- This piece locks a slide-out battery. A thumb pushes it 4 mm toward -y to release the pack, and a spring returns it.
- Datum: x inward from the inner face of the sheet-metal side wall, y from a cross partition, z up from the channel floor.
- Battery catch: its face is at x 5.1, y -9.8 to -4.6, z 28.5 to 31.2, and pushes toward -x with 5.5 N. A 17° ramp on the catch moves the slider aside as the pack goes in.
- Channel: the outer moulded wall is at x 0.5 to 0.8, up to z 33.5, with the sheet wall above it. A guide rib stands at x 5.15 up to z 21, and a plate edge at x 5.25, z 28.9 to 29.9, y -3.8 to 16.2. From there to y 34.2 the plate lies over the channel, its underside at z 28.9.
- The partition is 28.5 high and must be passed over.
- Spring: 3.8 across, axis at x 3, z 2.5, from the partition to y 14; 1.8 N locked, 3.2 N released.
- Thumb button: its back is at x 1, with 2.4 pegs at y 12.2 and 24.2, z 23.5. Their hot-formed heads are 4.4 across and 1.1 high. When locked, the button rests against the +y end of its opening in the moulded wall.
- 1,500 a year, no lubrication.

Sliding dry on plastic and aluminium points to acetal, and the hooked outline points to moulding. The body is 4 mm thick, from x 1 to 5, which leaves 0.15 mm to the guide rib. A pocket from the inner side leaves a 2 mm web and 2 mm rims, and the button's peg heads sit inside it.

An arm reaches over the partition and ends in a solid tooth, 3.5 x 4 mm. It overlaps the catch by 3.5 mm, so the 4 mm stroke clears it by 0.5 mm. The body's edge stands at y 4 and meets the partition at the end of that stroke. Below it a notch houses the spring.

The battery pushes the tooth outward. A pad just above the tooth, 0.8 mm high, stands 0.2 mm from the sheet wall. The wall therefore backs the tooth, and the arm need not resist knocks by itself.

CAD program (build123d, mm):

```python
"""Latch slider. Its tooth stands before the battery's catch until the button is pushed along.
The brief's datum is at (-63, 6.8, 5.5) here; the axes run the same way."""

from math import radians, tan
from build123d import *

DRAFT = 1.0
WALL, ROOT_R = 2.0, 0.5  # of the mouldings, and the blend where walls, ribs and bosses meet a floor
HALF_WIDTH = 71.5
BUMPER = 7.0
BODY_X = HALF_WIDTH - BUMPER
SHELL_T = 1.5
SHELL_Z0 = 39.0
INNER_X = BODY_X - SHELL_T
BASE_Z = 3.5
PACK_Y1 = 4.8
LATCH_TRAVEL = 4.0
LATCH_X0 = -62.0
LATCH_X1 = -58.0
LATCH_PEGS = [(19.0, 29.0), (31.0, 29.0)]
TOOTH_Y = -3.0
SLIDER_TOP = 44.0
LATCH_PEG_D = 2.4
PARTITION_Y = PACK_Y1 + 2
LATCH_SEAT_Y = PACK_Y1 + 16
SLIDER_END = 40.0
CUT = Mode.SUBTRACT
APART = Mode.PRIVATE
RIGHT = (1, 0, 0)
FRONT = (0, 1, 0)
UP = (0, 0, 1)
AXES = {"x": (FRONT, UP, RIGHT), "y": (RIGHT, UP, FRONT), "z": (RIGHT, FRONT, UP)}


def outline(corners):
    """A sketch through corners (u, v), or (u, v, radius) where they are rounded."""
    points = [c[:2] for c in corners]
    area = sum(a[0] * b[1] - a[1] * b[0] for a, b in zip(points, points[1:] + points[:1]))
    with BuildSketch(mode=APART) as sketch:
        Polygon(*(points if area > 0 else points[::-1]), align=None)
        for radius in sorted({c[2] for c in corners if len(c) > 2 and c[2] > 0}):
            places = [Vector(c[:2]) for c in corners if len(c) > 2 and c[2] == radius]
            fillet([v for v in sketch.vertices() if any((Vector(v) - place).length < 1e-4 for place in places)], radius)
    return sketch.face()


def oblong(u0, u1, v0, v1, radius=0):
    return [(u0, v0, radius), (u1, v0, radius), (u1, v1, radius), (u0, v1, radius)]


def prisms(axis, outlines, start, end, mode=Mode.ADD, draft=0):
    """Outlines extruded along an axis, narrowing by draft from start to end. Corners are (y, z), (x, z) or (x, y)."""
    u, v, way = map(Vector, AXES[axis])
    plane = Plane(way * start, x_dir=u, z_dir=way * (1 if end > start else -1))
    flip = round(plane.y_dir.dot(v))
    solids = []
    for corners in outlines:
        with BuildPart(mode=APART) as feature:
            extrude(outline([(c[0], flip * c[1], *c[2:]) for c in corners]), abs(end - start), dir=UP)
        sides = feature.faces().filter_by(Axis.Z, reverse=True)
        solids.append(plane * (feature.solid().draft(sides, Plane.XY, draft) if draft else feature.solid()))
    if mode != APART:
        add(solids, mode=mode)
    return solids


def prism(axis, corners, start, end, mode=Mode.ADD, draft=0):
    return prisms(axis, [corners], start, end, mode, draft)[0]


def rounds(axis, centres, d, start, end, mode=Mode.ADD, draft=0, end_d=None):
    """Round bosses or holes along an axis: d at start, narrowing by draft, or to end_d."""
    u, v, way = map(Vector, AXES[axis])
    length = abs(end - start)
    end_d = d - 2 * length * tan(radians(draft)) if end_d is None else end_d
    planes = [Plane(u * a + v * b + way * start, x_dir=u, z_dir=way * (1 if end > start else -1)) for a, b in centres]
    add([Solid.make_cylinder(d / 2, length, p) if end_d == d else Solid.make_cone(d / 2, end_d / 2, length, p) for p in planes], mode=mode)


def roots(part, way, level):
    """The edges of the floors that look along way at this level."""
    floors = [f for f in part.faces().filter_by(GeomType.PLANE) if f.normal_at().dot(Vector(way)) > 0.999]
    return [edge for f in floors if abs(f.center().dot(Vector(way)) - sum(way) * level) < 0.001 for edge in f.edges()]


y0 = PARTITION_Y + LATCH_TRAVEL
side = [(LATCH_SEAT_Y, BASE_Z + WALL + 0.1), (SLIDER_END, BASE_Z + WALL + 0.1), (SLIDER_END, 34.2), (21, 34.2), (21, SLIDER_TOP), (TOOTH_Y, SLIDER_TOP), (TOOTH_Y, 34.4), (0.5, 34.4), (0.5, 37), (y0, 37), (y0, 10.2), (LATCH_SEAT_Y, 10.2)]
arm = [(19, SLIDER_TOP - WALL, 1), (TOOTH_Y + WALL, SLIDER_TOP - WALL, 1), (TOOTH_Y + WALL, 39, 1), (y0 + WALL, 39)]
pocket = [(LATCH_SEAT_Y + WALL, 7.6, 1), (SLIDER_END - WALL, 7.6, 1), (SLIDER_END - WALL, 32.2, 1), (19, 32.2), *arm, (y0 + WALL, 12.2, 1), (LATCH_SEAT_Y + WALL, 12.2)]
with BuildPart() as p:
    prism("x", side, LATCH_X0, LATCH_X1, draft=0.5)
    prism("x", pocket, LATCH_X1, LATCH_X0 + WALL, CUT, DRAFT)
    prism("x", oblong(TOOTH_Y + 0.5, TOOTH_Y + 4.5, SHELL_Z0 + 0.5, SLIDER_TOP - 0.5, 0.5), LATCH_X0, 0.2 - INNER_X, draft=5)  # the shell backs the tooth
    fillet(roots(p, RIGHT, LATCH_X0 + WALL), ROOT_R)
    rounds("x", LATCH_PEGS, LATCH_PEG_D + 0.1, LATCH_X0, LATCH_X1, CUT)

result = p.part
```
